Six 8 mm balls lock a tool to a robot, and this part guides them; 400 are needed a year. From the aluminium housing's rear-facing shoulder, positive toward the tool, the ball centres lie at +12, 60° apart, moving between 11.8 and 14 mm from the axis; they must sink flush when in and never fall out. The housing offers an M38 × 1 thread from +2.2 to +5.5, a 39.1 bore for an O-ring before it, and a 44.45 cylinder behind. A sleeve on the housing's front leaves a 36.8 hole for this part, from +5.6 to +6.6. A 20.96 mm rod slides through over 14.3 mm, thickening to 21.2 behind −2, with plain surface for a seal only behind −4.3. Its piston cup (37.4 inside, rim at −3) stops here at −7.6. A 28.6 mm head on the rod retracts to +18.3. The balls pull forward with 12.9 kN, a missed docking pushes the nose with 17.8 kN, and air reaches 7 bar.

The ball pockets and the rod's bore need a hard surface, while a thread that takes knocks should stay tough. Case-hardening steel gives both: turned, pockets milled, hardened with the thread left soft, then ground.

The pull goes through a 2.5 mm flange straight onto the shoulder; the thread only seats it and takes the push. The flange is 44.41 across and centres the part in the cylinder.

At 32 mm outside, the balls sink 0.2 below the surface and stand 2 mm proud when out. Each 8.2 pocket narrows to 7.4 at its mouth, which holds a loose ball but clears a loaded one by 0.3 mm of travel. The ribs between pockets carry 12,900 / 185 = 70 MPa.

The tail reaches into the piston's cup, with the rod seal's groove from −4.3 back, so the seal never meets the ball tracks. Notches in the collar take a pin spanner.

The part in FreeCAD (millimetres):

```python
"""Ball cage. The housing's shoulder lies at z = -26 (LIP_Z); positive is toward the tool."""

import math
import FreeCAD as App
import Part
from FreeCAD import Vector


def tan(degrees):
    return math.tan(math.radians(degrees))


EDGE = 0.3  # broken edges
LEAD = 0.5  # lead-in chamfers
QUENCH_R = 0.5  # inside corners of hardened pieces
BOSS_Z = -21.5
CROWN_H = 1
CROWN_Z = BOSS_Z + CROWN_H
BORE_D = 44.45  # coated and honed
STROKE = 14.3
LIP_Z, LIP_R = -26, 0.8  # shoulder that takes the tool's pull, and the radius at its root
CAGE_M = 38
SEAT_Z = -23.8
BALL_D, BALL_Z, BALL_CIRCLE = 8, -14, 28
BALL_ANGLES = range(8, 360, 60)
POCKET_D = 8.2
POCKET_Z = BALL_Z - (POCKET_D - BALL_D) / 2  # a loaded ball lies on the pocket's front wall
POCKET_LIP_D, POCKET_LIP_R, POCKET_LIP_ANGLE = 7.9, 15, 14  # a conical mouth, centred on the loaded ball and clear of it, keeps a loose one in
POCKET_MOUTH_R = POCKET_LIP_R + 1
POCKET_MOUTH_D = POCKET_LIP_D - 2 * (POCKET_MOUTH_R - POCKET_LIP_R) * tan(POCKET_LIP_ANGLE)
CAGE_BORE = 21
ROD_D = CAGE_BORE - 0.04
TRACK_END_Z = BALL_Z - 2
HEAD_BACK_Z = 6.6
CAGE_D, CAGE_NOSE_Z, CAGE_CHAMFER = 32, 7.2, 0.7
CAGE_MOUTH_D = 28.9  # the gap round the head lets the room behind it breathe
CAGE_MOUTH_Z = HEAD_BACK_Z - STROKE - 0.2
CAGE_COLLAR_D, CAGE_COLLAR_Z = BALL_CIRCLE + BALL_D + 0.5, CROWN_Z + 1.1  # fills the sleeve's hole, flush with its floor
CAGE_STEP_Z = CROWN_Z - 0.1  # the thread begins just below the sleeve
CAGE_NOTCH_D, CAGE_NOTCH_R = 4, 16.7  # in the collar, for a pin spanner
CAGE_GLAND_D = 36.7  # relief of the thread and groove of the O-ring
CAGE_FLANGE_D, CAGE_FLANGE_T, CAGE_FLANGE_CHAMFER = BORE_D - 0.04, 2.5, LIP_R + 0.2  # centres it in the cylinder; the chamfer clears the shoulder's radius
CAGE_FLANGE_Z = LIP_Z - CAGE_FLANGE_T
CAGE_TAIL_D = 36  # reaches into the piston and carries the rod's O-ring
ROD_GLAND_D, ROD_GLAND_W, ROD_GLAND_WALL = 24.1, 2.4, 0.9
ROD_GLAND_Z = TRACK_END_Z - STROKE  # a whole stroke behind the tracks, so that the O-ring only ever meets plain rod
CAGE_BACK_Z = ROD_GLAND_Z - ROD_GLAND_W - ROD_GLAND_WALL
HUB_D, HUB_H = 27, 0.4  # stop face that leaves a gap for the air
PISTON_FRONT_Z = CAGE_FLANGE_Z - 0.5
ROOT_D, ROOT_Z = 21.2, PISTON_FRONT_Z + 1  # the grinding runs out in a taper at the cup; the O-ring meets the polished root near the front stop
ROOT_BORE, ROOT_BORE_Z = ROOT_D + 0.3, ROOT_Z + 0.5  # room for it in the cage
CAGE_LINE = [
    (CAGE_D - 2 * CAGE_CHAMFER, CAGE_NOSE_Z), (CAGE_D, CAGE_NOSE_Z - CAGE_CHAMFER), (CAGE_D, CAGE_COLLAR_Z), (CAGE_COLLAR_D, CAGE_COLLAR_Z),
    (CAGE_COLLAR_D, CAGE_STEP_Z), (CAGE_M, CAGE_STEP_Z - LEAD), (CAGE_M, SEAT_Z), (CAGE_GLAND_D, SEAT_Z), (CAGE_GLAND_D, LIP_Z),
    (CAGE_FLANGE_D - 2 * CAGE_FLANGE_CHAMFER, LIP_Z), (CAGE_FLANGE_D, LIP_Z - CAGE_FLANGE_CHAMFER)]
CAGE_TAIL_LINE = [
    (HUB_D, CAGE_BACK_Z), (HUB_D + 2 * HUB_H, CAGE_BACK_Z + HUB_H), (CAGE_TAIL_D - 2 * LEAD, CAGE_BACK_Z + HUB_H), (CAGE_TAIL_D, CAGE_BACK_Z + HUB_H + LEAD),
    (CAGE_TAIL_D, CAGE_FLANGE_Z), (CAGE_FLANGE_D - 2 * EDGE, CAGE_FLANGE_Z), (CAGE_FLANGE_D, CAGE_FLANGE_Z + EDGE)]
CAGE_BORE_LINE = [
    (CAGE_MOUTH_D + 2 * EDGE, CAGE_NOSE_Z), (CAGE_MOUTH_D, CAGE_NOSE_Z - EDGE), (CAGE_MOUTH_D, CAGE_MOUTH_Z),
    (CAGE_BORE, CAGE_MOUTH_Z), (CAGE_BORE, ROOT_BORE_Z + LEAD), (ROOT_BORE, ROOT_BORE_Z), (ROOT_BORE, CAGE_BACK_Z + EDGE), (ROOT_BORE + 2 * EDGE, CAGE_BACK_Z)]
CAGE_CORNERS = [
    (CAGE_D, CAGE_COLLAR_Z), (CAGE_GLAND_D, SEAT_Z), (CAGE_GLAND_D, LIP_Z), (CAGE_TAIL_D, CAGE_FLANGE_Z), (CAGE_MOUTH_D, CAGE_MOUTH_Z),
    (ROD_GLAND_D, ROD_GLAND_Z), (ROD_GLAND_D, ROD_GLAND_Z - ROD_GLAND_W)]


def half_section(outline):
    """The half section of a turned piece."""
    points = [Vector(d / 2, 0, z) for d, z in outline]
    return Part.Face(Part.makePolygon(points + points[:1]))


def ring_section(inner, outer, z0, z1):
    return half_section([(inner, z0), (outer, z0), (outer, z1), (inner, z1)])


def revolve(section):
    return section.revolve(Vector(0, 0, 0), Vector(0, 0, 1), 360)


def circles(shape, corners):
    """The edges that these corners of a turned outline make."""
    return [edge for edge in shape.Edges if isinstance(edge.Curve, Part.Circle)
            and any(math.hypot(2 * edge.Curve.Radius - d, edge.Curve.Center.z - z) < 0.01 for d, z in corners)]


def radial(diameter, angles, z):
    """Places on a cylinder, looking outward."""
    outward = App.Placement(Vector(diameter / 2, 0, z), App.Rotation(Vector(0, 1, 0), 90))
    return [App.Placement(Vector(0, 0, 0), App.Rotation(Vector(0, 0, 1), angle)) * outward for angle in angles]


def copies(shape, places):
    return [shape.transformed(place.toMatrix()) for place in places]


angles = range(0, 360, BALL_ANGLES.step)
cage = revolve(half_section(CAGE_LINE + CAGE_TAIL_LINE[::-1] + CAGE_BORE_LINE[::-1]))
cage = cage.cut(revolve(ring_section(ROD_D, ROD_GLAND_D, ROD_GLAND_Z, ROD_GLAND_Z - ROD_GLAND_W)))
cage = cage.makeFillet(QUENCH_R, circles(cage, CAGE_CORNERS))

pocket = Part.makeCylinder(POCKET_D / 2, POCKET_D, Vector(0, 0, -POCKET_D))
cage = cage.cut(copies(pocket, radial(2 * POCKET_LIP_R, angles, POCKET_Z)))
# the cone runs on past the outside of the cage, to twice its depth
mouth = Part.makeCone(POCKET_LIP_D / 2, POCKET_MOUTH_D - POCKET_LIP_D / 2, 2 * (POCKET_MOUTH_R - POCKET_LIP_R))
cage = cage.cut(copies(mouth, radial(2 * POCKET_LIP_R, angles, BALL_Z)))
notch = Part.makeCylinder(CAGE_NOTCH_D / 2, CAGE_NOTCH_D)
cage = cage.cut(copies(notch, radial(2 * CAGE_NOTCH_R, angles, CAGE_COLLAR_Z)))

result = cage
Part.show(result)
```
